We need 3.6 million of these a year: the rolling element of a tapered roller bearing, 18 to a bearing. Distances are from the apex where both raceways meet the bearing's axis.

- The inner raceway lies at 15° to that axis and the outer at 20°. The inner one is cut off by grooves at 77.0 and 91.9 mm.
- The cage window gives room from 76.3 to 93.2 mm, measured along the roller's own axis.
- A rib on the inner ring stops the large end. Its face meets the inner raceway's line at 93 mm, and rises outward at 15.8° to a plane square to the bearing's axis. Its usable land begins 0.9 mm and ends 2.5 mm radially outside that corner.

In a shock, each roller carries 19.0 kN across it and 1.66 kN against the rib. The rib contact slides at up to about 3.8 m/s in grease. Rollers in one bearing must share the load evenly.

Two raceways 5° apart with one apex call for a frustum of 2.5° half angle. With its large end at 93 mm and a length of 16.5 mm, it fits the window with about 0.2 mm to spare at each end.

The material is 100Cr6, cold headed, which suits millions of small solid pieces: the taper frees the blank from the die, and 0.5 mm edge rounds spare the die from filling sharp corners. Hardening, grinding and honing follow, then sorting into 0.002 mm groups so that the load is shared.

The middle 8.5 mm of the side is straight. Over the last 4 mm at each end it falls away by 0.04 mm, to relieve the raceway's cut-off edges.

The large end is ground to a sphere of 80 mm radius. It meets the rib 2.4 mm off the roller's axis, on the land. A dimple 0.3 mm deep lies inside that contact.

The model, in CadQuery:

```python
"""Roller."""

from math import radians, sqrt, tan
import cadquery as cq

CUP_ANGLE = 20
CONE_ANGLE = 15
ROLLER_TAPER = (CUP_ANGLE - CONE_ANGLE) / 2
ROLLER_LENGTH = 16.5
LARGE_END = 93  # from the apex
ROLLER_EDGE = 0.5
CROWN, CROWN_RUN = 0.04, 4  # the side falls away in an arc toward each end, which takes the load off the raceways' edges
END_SPHERE = 80  # radius of the large end, which runs on the large rib
DIMPLE_RADIUS, DIMPLE_DEPTH = 5, 0.3


def roller_radius(z):
    """At a height above the roller's large end."""
    return (LARGE_END - z) * tan(radians(ROLLER_TAPER))


def roller_side(z):
    """(r, z) on the crowned side."""
    into_run = max(0, abs(z - ROLLER_LENGTH / 2) - ROLLER_LENGTH / 2 + CROWN_RUN)
    return roller_radius(z) - CROWN * (into_run / CROWN_RUN) ** 2, z


def arc_circle(points):
    """Centre and radius of the circle through three points."""
    arc = cq.Edge.makeThreePointArc(*[cq.Vector(*p) for p in points])
    return arc.arcCenter(), arc.radius()


large = [roller_side(k * CROWN_RUN / 2) for k in range(3)]
small = [roller_side(ROLLER_LENGTH - k * CROWN_RUN / 2) for k in range(3)]

# the large end's rounding touches the end sphere and the crown
crown_center, crown_radius = arc_circle(large)
sphere_center = cq.Vector(0, END_SPHERE)
to_sphere = sphere_center - crown_center
distance = to_sphere.Length
along = to_sphere.normalized()
across = cq.Vector(along.y, -along.x)
reach = crown_radius - ROLLER_EDGE
a = (reach**2 - (END_SPHERE - ROLLER_EDGE) ** 2 + distance**2) / (2 * distance)
large_edge = crown_center + along * a + across * sqrt(reach**2 - a**2)
large_end = sphere_center + (large_edge - sphere_center).normalized() * END_SPHERE
large_side = crown_center + (large_edge - crown_center).normalized() * crown_radius

# the small end's rounding touches the flat end and the crown
crown_center, crown_radius = arc_circle(small)
edge_z = ROLLER_LENGTH - ROLLER_EDGE
edge_r = crown_center.x + sqrt((crown_radius - ROLLER_EDGE) ** 2 - (edge_z - crown_center.y) ** 2)
small_edge = cq.Vector(edge_r, edge_z)
small_side = crown_center + (small_edge - crown_center).normalized() * crown_radius

middle_r = large_end.x / 2
roller = (
    cq.Workplane("XZ")
    .threePointArc(
        (middle_r, END_SPHERE - sqrt(END_SPHERE**2 - middle_r**2)),
        (large_end.x, large_end.y),
    )
    .tangentArcPoint((large_side.x, large_side.y), relative=False)
    .threePointArc(large[1], large[2])
    .lineTo(*small[2])
    .threePointArc(small[1], (small_side.x, small_side.y))
    .tangentArcPoint((edge_r, ROLLER_LENGTH), relative=False)
    .lineTo(0, ROLLER_LENGTH)
    .close()
    .revolve(360, (0, 0, 0), (0, 1, 0))
    .cut(cq.Workplane("XY").sphere(DIMPLE_RADIUS).translate((0, 0, DIMPLE_DEPTH - DIMPLE_RADIUS)))
)

result = roller
```
